We need the struts that tie a bait boat's propeller guard ring to the end of its skeg, and help keep weed and fishing line off the blades.

All positions are along the shaft from the propeller's centre, forward positive, and radii are from the shaft's axis:

- Propeller: 40 diameter.
- Guard ring: 2.5 mm bronze wire on a 34 radius, centred at -15. The strut is soldered inside it.
- Shaft tube: 8 diameter, bare up to +50.
- Skeg: begins at +50, with holes of 2.2 diameter and 13 deep at radius 6.5, parallel to the shaft.

Five struts stand at 45 degree steps round the lower half. They meet weed, line and light knocks in fresh water; the boat does not stand on them. Water must reach the propeller freely. That makes 1,500 a year.

Thin round wire blocks little water, and one bent shape serves all five places. Phosphor bronze of 2 mm is springy, stands fresh water and solders to the bronze ring.

The rib starts inside the ring, runs straight forward at radius 32.3 to +9, slopes in to radius 6.5 at +43, then runs parallel to the shaft to +62. The straight part clears the blade tips by 32.3 - 1 - 20 = 11.3. Beside the bare shaft tube, 1.5 remains.

The last 12 mm sit in the skeg's hole, potted with 0.1 of glue all round and 1 mm spare at the bottom. Both bends have a 5 mm centreline radius.

A round wire would touch the ring at only one point. The aft end is therefore hammered into a pad 3.9 wide, 0.8 thick and 5 long. It gives the solder a wider seat and a flat for the binding wire.

The model, in FreeCAD:

```python
"""Guard rib."""

import math

import FreeCAD as App
import Part
from FreeCAD import Vector

BOND = 0.1  # glue line
GUARD_WIRE, GUARD_R, GUARD_AT = 2.5, 34, -15
RIB_WIRE, RIB_KNEE, RIB_FOOT, RIB_END, RIB_R, RIB_BEND = 2, 9, 43, 62, 6.5, 5
PAD_T, PAD_W, PAD_L, PAD_RUN = 0.8, 3.9, 5, 2.4  # each rib's end is hammered flat and soldered inside the ring
RIB_OUT = GUARD_R - (GUARD_WIRE + PAD_T + BOND) / 2
RIB = [(RIB_OUT, GUARD_AT - PAD_L / 2), (RIB_OUT, RIB_KNEE), (RIB_R, RIB_FOOT), (RIB_R, RIB_END)]


def bend(before, corner, after, radius):
    """Start, middle and end of the arc that rounds a corner."""
    a = (before - corner).normalize()
    b = (after - corner).normalize()
    half = a.getAngle(b) / 2
    run = radius / math.tan(half)
    inward = (a + b).normalize()
    return corner + a * run, corner + inward * (radius / math.sin(half) - radius), corner + b * run


neck = GUARD_AT + PAD_L / 2 + PAD_RUN
start, knee, foot, end = [Vector(x, 0, z) for x, z in [(RIB_OUT, neck)] + RIB[1:]]
k1, k2, k3 = bend(start, knee, foot, RIB_BEND)
f1, f2, f3 = bend(knee, foot, end, RIB_BEND)
path = Part.Wire([
    Part.LineSegment(start, k1).toShape(),
    Part.Arc(k1, k2, k3).toShape(),
    Part.LineSegment(k3, f1).toShape(),
    Part.Arc(f1, f2, f3).toShape(),
    Part.LineSegment(f3, end).toShape(),
])
wire = Part.Wire([Part.makeCircle(RIB_WIRE / 2, start, Vector(0, 0, 1))])
rib = path.makePipeShell([wire], True, False)

r, y, z = PAD_T / 2, (PAD_W - PAD_T) / 2, neck - PAD_RUN
p1 = Vector(RIB_OUT + r, -y, z)
p2 = Vector(RIB_OUT + r, y, z)
p3 = Vector(RIB_OUT - r, y, z)
p4 = Vector(RIB_OUT - r, -y, z)
pad = Part.Wire([
    Part.LineSegment(p1, p2).toShape(),
    Part.Arc(p2, Vector(RIB_OUT, PAD_W / 2, z), p3).toShape(),
    Part.LineSegment(p3, p4).toShape(),
    Part.Arc(p4, Vector(RIB_OUT, -PAD_W / 2, z), p1).toShape(),
])
taper = Part.makeLoft([wire, pad], True, False)
flat = Part.Face(pad).extrude(Vector(0, 0, -PAD_L))

result = rib.fuse([taper, flat]).removeSplitter()
Part.show(result)
```
